We need the front door of an outdoor switch cabinet, 300 a year. It keeps rain out and opens 165 degrees.

Positions are in mm from the middle of the cabinet's 914 x 1,524 front, seen from outside. A 2.5 lip round the opening, 816.5 x 1,426.5 on its middle line, stands 15.5 proud. It must press 3 into the door's gasket, which is 25 wide and 10 thick.

Three hinge pins stand 443 left and 9 in front of the cabinet, at heights 0 and ±655. Their locating tongues, 34 x 2.8, point right and end 11.5 from the pin, with their middles 17.5 above those heights.

The handle's 12 mm spindle is 380 right at height 0, with M4 screws 26 above and below. A toggle and three lamps, all with 12 mm shanks, sit 336 up at -78, -35, 3 and 104. A board box and latch parts go on the flat back.

The complete switch may weigh 300 kg.

A pan folded from one sheet gives a flat seat for the gasket and a rim that stiffens it. It is 868 x 1,478, which leaves about 11 between gasket and rim all round.

The rim is 22 deep and ends 3 in front of the cabinet. The door's inner face is then 22.5 from the cabinet, 7 beyond the lip, so the 10 mm gasket is pressed by 3. The rim also overlaps the lip by 12.5, and rain has to turn back on itself before it meets the gasket.

The sheet is mild steel, 2.5 thick, and the face alone weighs 25 kg. At 4 mm it would weigh 15 kg more, out of 300 for the whole switch. Laser-cutting and folding need no tools of their own at 300 a year. The corners are welded and the door is powder-coated.

Three slots of 34.2 x 3 in the left rim take the hinges' tongues and set them in line before welding. Lamps and toggle get holes of 12.2, and the spindle one of 13.

CAD program (build123d, mm):

```python
"""Door."""

from collections import namedtuple
from math import atan2, cos, degrees, radians, sin
from build123d import *

CLEAR = {3: 3.4, 4: 4.5, 5: 5.5, 6: 6.6, 8: 9, 10: 11, 12: 13.5}
SHEET_T = 2.5
SEAM = 0.2  # root gap of welded corners
Case = namedtuple("Case", "width depth height t flange lip")
CABINET = Case(914, 508, 1524, SHEET_T, 50, 15.5)  # flange and lip
LEG_H = 152
MID_Z = LEG_H + CABINET.height / 2
DOOR_W, DOOR_H, DOOR_D, DOOR_GAP = 868, 1478, 22, 3
DOOR_X = CABINET.depth + DOOR_GAP + DOOR_D
HINGE_REACH = 9
HINGE_PITCH = 655
HINGE_EDGE = 34
HINGE_SLOT = 3
HINGE_X = CABINET.depth + HINGE_REACH
DEVICE_HOLE = 12.2
DEVICE_Z = 1250
TEST_Y, LAMP_Y = -78, (-35, 3, 104)
HANDLE_Y = 380
ROSE_SCREWS = 52
SPINDLE_D = 12


def polar(r, angle):
    return r * cos(radians(angle)), r * sin(radians(angle))


def outline(*points):
    """A polygon; a third number at a corner is its radius."""
    with BuildSketch() as shape:
        Polygon(*[p[:2] for p in points], align=None)
        for x, y, *radius in points:
            if radius:
                fillet(shape.vertices().sort_by_distance((x, y))[0], radius[0])
    return shape.sketch


def folded(t, r, *line):
    """The section of a sheet of thickness t, folded along its middle line to the inside radius r."""
    ways = [degrees(atan2(b[1] - a[1], b[0] - a[0])) for a, b in zip(line, line[1:])]
    left, right = [], []
    for (x, y), before, after in zip(line, ways[:1] + ways, ways + ways[-1:]):
        bend = (after - before + 180) % 360 - 180
        dx, dy = polar(t / 2 / cos(radians(bend / 2)), before + bend / 2 + 90)
        left.append((x + dx, y + dy, r + t * (bend < 0)) if bend else (x + dx, y + dy))
        right.append((x - dx, y - dy, r + t * (bend > 0)) if bend else (x - dx, y - dy))
    return outline(*right, *reversed(left))


def pan(w, h, depth, t):
    """A tray with its outer face on z = 0 and four flanges toward -z, lapped at the corners for welding."""
    with BuildPart() as tray:
        for plane, across, along, lap in ((Plane.XZ, w, h, h), (Plane.YZ, h, w, w - 2 * (t + SEAM))):
            side = (across - t) / 2
            with BuildSketch(plane):
                add(folded(t, t, (-side, -depth), (-side, -t / 2), (side, -t / 2), (side, -depth)))
            extrude(amount=along / 2 - 2.5 * t, both=True)  # the bends stop short of the corner, which relieves them
            with BuildSketch(plane):
                with Locations((-side, -depth), (side, -depth)):
                    Rectangle(t, depth - 2.5 * t, align=(Align.CENTER, Align.MIN))
            extrude(amount=lap / 2, both=True)
    return tray.part


with BuildPart() as door:
    add(pan(DOOR_W, DOOR_H, DOOR_D, SHEET_T))
    with Locations(*[(y, DEVICE_Z - MID_Z) for y in (TEST_Y, *LAMP_Y)]):
        Hole(DEVICE_HOLE / 2)
    with Locations((HANDLE_Y, 0)):
        Hole(SPINDLE_D / 2 + 0.5)
        with Locations((0, -ROSE_SCREWS / 2), (0, ROSE_SCREWS / 2)):
            Hole(CLEAR[4] / 2)
    with Locations((-DOOR_W / 2, (HINGE_EDGE + 1) / 2, HINGE_X - DOOR_X)), GridLocations(0, HINGE_PITCH, 1, 3):
        Box(2 * SHEET_T, HINGE_EDGE + SEAM, HINGE_SLOT, mode=Mode.SUBTRACT)  # for the hinges' tongues

result = door.part
```
